Close the front of a mobile robot's chassis, a tub welded from 1.5 mm mild steel. Heights are from the ground, x is forward from the robot's middle.

- Tub sides: 349 mm apart inside. Their front edges stand at x 280 from height 291 to a crease at 215, then slope back 20 degrees to the floor's top at 64.5. Their own top flanges, at 294, stop at x 241.
- Deck, resting at 294: M5 at x 268, 161 either side, and at x 254 in the middle.
- Lamp, centred at 256: two M4 150 apart, its frame four M4 on 246 x 36, lead in the middle.
- Bumper feet, 120 either side: each four M5 on 40 x 18, centred 125 down the slope. The bumper takes 1000 N. Behind the panel, each foot's screws go into a tapped 5 mm plate, welded to the panel and the tub.
- Skid guard, on M4 posts: 122.5 either side at 34 and 60 down the slope, 73.5 either side at 132. Its long slots, 19 wide, lie in the middle and 49 either side.

Electrics from 168 upward need cooling air but no splashes. We build 100 a year.

The panel becomes part of a welded tub, so I make it of the same 1.5 mm S235 and coat it with the weldment. It is laser-cut with every hole and folded twice. A 90 degree fold gives a 38 mm flange under the deck, and a 20 degree fold at the crease follows the tub's sides.

The flange has three 6.4 mm holes for self-clinching M5 nuts, because 1.5 mm is too thin to tap. The guard's posts press into 7.1 mm holes. The bumper holes are 7 mm for M5, so the sheet stays clear of the screws if a tapped plate is welded up to 1 mm off. The plates, not the 1.5 mm sheet, lead the bumper's load into the tub.

Air enters through three upright slits, 4 x 70 mm. Their tops are at 161 mm, below the electrics at 168, so splashes enter low. The two bottom corners are cut off by 6 mm to clear the fold between the tub's floor and sides.

The model, in build123d:

```python
"""Nose panel."""

from math import atan2, cos, degrees, radians, sin, tan
from build123d import *

SHEET = 2
SKIN = 1.5
PLATE = 5
SEAM = 0.4  # gap where two flanges of one blank meet
CLEAR = {3: 3.4, 4: 4.5, 5: 5.5, 6: 6.6}
FLOATING = {4: 5.5, 5: 7, 6: 8}  # clearance holes that meet a weldment
CLINCH = {3: (4.2, 6.3, 1.5), 4: (5.4, 7.9, 2), 5: (6.4, 8.7, 2)}  # hole, body, height
STANDOFF_D, STANDOFF_L = {3: 4.2, 4: 7.1}, 8
GROMMET_SMALL_D = 10
HALF_L, HALF_W, FLOOR_Z, TOP_Z = 280, 176, 63, 294
CREASE_Z, NOSE_ANGLE = 215, 20
END_FLANGE = 38
INNER_W, INNER_Z = HALF_W - SKIN, FLOOR_Z + SKIN
NOSE_X = HALF_L - (CREASE_Z - INNER_Z) * tan(radians(NOSE_ANGLE))
DECK_Z = TOP_Z + SHEET
LAMP_Z = 256
GUARD_PITCH = 49
BUMPER_Z = 123
ARM_Y = 120
FOOT_HOLES = (40, 18)
FOOT_HOLES_DROP = 29
VENT_SLIT = 4
NOSE_SLIT_DOWN = 92
UNDER = (Align.CENTER, Align.CENTER, Align.MAX)


def facing(point, z, x=None):
    return Plane(point, x_dir=x, z_dir=z).location


def grid(place, across, along):
    """The corners of a rectangle; a side of 0 leaves two."""
    return [place * Pos(x, y) for x in sorted({-across / 2, across / 2}) for y in sorted({-along / 2, along / 2})]


def within(frames, places):
    return [frame * place for frame in frames for place in places]


def lifted(places, height):
    return within(places, [Pos(0, 0, height)])


FRONT = facing((HALF_L, 0, 0), (1, 0, 0), (0, 1, 0))
NOSE = FRONT * Pos(0, CREASE_Z) * Rot(NOSE_ANGLE, 0, 0)
LAMP = FRONT * Pos(0, LAMP_Z)
END_SCREWS = [Pos(268, -161, DECK_Z), Pos(254, 0, DECK_Z), Pos(268, 161, DECK_Z)]
LAMP_SCREWS, FRAME_SCREWS = grid(Location(), 150, 0), grid(Location(), 246, 36)
GUARD_SCREWS = [*grid(NOSE * Pos(0, -47, STANDOFF_L), 5 * GUARD_PITCH, 26), *grid(NOSE * Pos(0, -132, STANDOFF_L), 3 * GUARD_PITCH, 0)]
NOSE_FOOT_DOWN = (CREASE_Z - BUMPER_Z - PLATE * sin(radians(NOSE_ANGLE))) / cos(radians(NOSE_ANGLE))
NOSE_FEET = grid(NOSE * Pos(0, -NOSE_FOOT_DOWN), 2 * ARM_Y, 0)
FOOT_SCREWS = grid(Pos(0, -FOOT_HOLES_DROP), *FOOT_HOLES)  # below the bumper's arms, where a straight driver passes its bar


def pierce(places, d, depth, start=0):
    """Holes along -z of each place, from start to start + depth under it."""
    with Locations(*lifted(places, -start)):
        Cylinder(d / 2, depth, align=UNDER, mode=Mode.SUBTRACT)


def wide(section, half):
    """Facets along Y through a section of (x, z)."""
    return [[(a[0], -half, a[1]), (a[0], half, a[1]), (b[0], half, b[1]), (b[0], -half, b[1])] for a, b in zip(section, section[1:])]


def fold(facets, outward, t, radius=None, beside=(), against=(), relief=0):
    """Sheet metal of thickness t behind flat facets. Each facet is bent from the first one before it that shares an edge;
    other shared edges are seams, also those with the facets of a piece beside it. Edges on a plane in against butt on it.
    relief: how far each bend stops short of its corners."""
    radius = radius or t
    loops = [[Vector(p) for p in facet] for facet in (*facets, *beside)]
    sides = lambda loop: list(zip(loop, loop[1:] + loop[:1]))
    normal = lambda loop: sum((a.cross(b) for a, b in sides(loop)), Vector()).normalized()
    if normal(loops[0]).dot(Vector(outward)) < 0:
        loops[0].reverse()
    for j, loop in enumerate(loops):
        if any(side in sides(loop) for earlier in loops[:j] for side in sides(earlier)):
            loop.reverse()
    normals = [normal(loop) for loop in loops]
    inward = [[n.cross(b - a).normalized() for a, b in sides(loop)] for loop, n in zip(loops, normals)]
    setback, bends = [[0.0] * len(loop) for loop in loops], {}
    for i, loop in enumerate(loops):
        for k, (a, b) in enumerate(sides(loop)):
            for plane in against:
                if plane.contains(a) and plane.contains(b):
                    setback[i][k] = t * max(normals[i].dot(plane.z_dir), 0) / inward[i][k].dot(plane.z_dir)
            for j in range(i + 1, len(loops)):
                if (b, a) in sides(loops[j]):
                    m = sides(loops[j]).index((b, a))
                    angle = atan2(normals[i].cross(normals[j]).dot((b - a).normalized()), normals[i].dot(normals[j]))
                    if j < len(facets) and j not in bends:
                        bends[j] = (i, k, m, angle)
                        setback[i][k] = setback[j][m] = (radius + t * (angle > 0)) * tan(abs(angle) / 2)
                    else:
                        setback[i][k] = setback[j][m] = t * tan(angle / 2) + SEAM / 2 * (j < len(facets))
    flats, solids = [], []
    for loop, n, ways, backs in list(zip(loops, normals, inward, setback))[:len(facets)]:
        corners = zip(loop, ways[-1:] + ways, ways, backs[-1:] + backs, backs)
        flats.append([p + (u * (r - s * u.dot(v)) + v * (s - r * u.dot(v))) / (1 - u.dot(v) ** 2) for p, u, v, r, s in corners])
        solids.append(Solid.extrude(Face(Wire.make_polygon(flats[-1])), -n * t))
    for j, (i, k, m, angle) in bends.items():
        (a, b), (c, d), n = sides(flats[i])[k], sides(flats[j])[m], normals[i]
        way = (b - a).normalized()
        a, b = a + way * (max((d - a).dot(way), 0) + relief), b + way * (min((c - b).dot(way), 0) - relief)
        axis = Axis(a - n * (radius + t), way) if angle > 0 else Axis(a + n * radius, -way)
        solids.append(Solid.revolve(Face(Wire.make_polygon([a, b, b - n * t, a - n * t])), degrees(abs(angle)), axis))
    add(solids[0].fuse(*solids[1:], tol=1e-5) if bends else solids[0])


def end_wall(lower):
    """An end panel facing +X between the tub's sides: top flange, upright face, and a slope through the two lower points."""
    flange, upright, slope = wide([(HALF_L - END_FLANGE, TOP_Z), (HALF_L, TOP_Z), *lower], INNER_W)
    (crease_x, crease_z), (toe_x, toe_z) = lower
    rise = 3 * SHEET
    heel_x = toe_x + (crease_x - toe_x) * rise / (crease_z - toe_z)
    slope[2:] = [(heel_x, INNER_W, toe_z + rise), (toe_x, INNER_W - rise, toe_z), (toe_x, rise - INNER_W, toe_z), (heel_x, -INNER_W, toe_z + rise)]
    fold([upright, flange, slope], (1, 0, 0), SKIN, against=[Plane.XY.offset(toe_z)])
    pierce(END_SCREWS, CLINCH[5][0], SKIN, SHEET)


with BuildPart() as panel:
    end_wall([(HALF_L, CREASE_Z), (NOSE_X, INNER_Z)])
    pierce(within([LAMP], LAMP_SCREWS + FRAME_SCREWS), CLEAR[4], SKIN)
    pierce([LAMP], GROMMET_SMALL_D, SKIN)
    pierce(GUARD_SCREWS, STANDOFF_D[4], SKIN, STANDOFF_L)
    pierce(within(NOSE_FEET, FOOT_SCREWS), FLOATING[5], SKIN)
    with BuildSketch(Plane(NOSE)):  # air slits behind the guard's slots
        with Locations((0, -NOSE_SLIT_DOWN)), GridLocations(GUARD_PITCH, 0, 3, 1):
            SlotOverall(70, VENT_SLIT, rotation=90)
    extrude(amount=-SKIN, mode=Mode.SUBTRACT)

result = panel.part
```
